Design the pivot pin for a small robot's suspension arm. It passes through two aluminium cheeks, bored 15.03 mm and 41.4 mm apart over their outer faces, and the arm swings on it by about 2 degrees in two PTFE-lined bushes for 15 mm shafts. The load is up to 1,500 N across the pin, on a dusty floor without lubrication. It must stay in place by itself, yet come out in service without a press. We need 1,500 a year.

The lined bushes want a hard, smooth surface, so the pin is hardened shaft steel, turned from bar and ground centreless to 15 mm. Strength isn't the issue: 1,500 N in the middle of a 31 mm span bends it at about 35 MPa.

To hold it without a press fit, I cut a groove near each end for a standard size 12 retaining clip. The grooves are 12 mm in diameter and 1.35 mm wide, and start 20.9 mm from the middle. The cheeks end at 20.7, so the clips have 0.2 mm of room on each side. The pin is 52 mm long, which leaves 3.75 mm beyond each groove, chamfer included, to back the clip. Pull one clip and the pin slides out.

Both ends have a 0.5 mm chamfer, so that the pin enters the bushes without scraping their lining.

The model, in CadQuery:

```python
"""Hinge pin."""

import cadquery as cq

SIDES = (1, -1)  # the pin's two ends, along Z
HINGE_W = 19
SEAT_CHEEK = 10
SEAT_PLAY = 0.4
SHAFT_D = 15
BUSH_FLANGE_T = 1
SEAT_GAP = HINGE_W + 2 * BUSH_FLANGE_T + SEAT_PLAY
SEAT_W = SEAT_GAP + 2 * SEAT_CHEEK
LEAD_IN = 0.5
CLIP_GROOVE_D = 12
CLIP_GROOVE_W = 1.35
CLIP_AT = SEAT_W / 2 + 0.2
HINGE_PIN_L = 52

pin = (
    cq.Workplane("XY")
    .circle(SHAFT_D / 2)
    .extrude(HINGE_PIN_L / 2, both=True)
    .faces("<Z or >Z")
    .edges()
    .chamfer(LEAD_IN)
)
grooves = (
    cq.Workplane("XZ")
    .pushPoints([(SHAFT_D / 2, s * (CLIP_AT + CLIP_GROOVE_W / 2)) for s in SIDES])
    .rect(SHAFT_D - CLIP_GROOVE_D, CLIP_GROOVE_W)
    .revolve(360, (0, 0, 0), (0, 1, 0))
)

result = pin.cut(grooves)
```
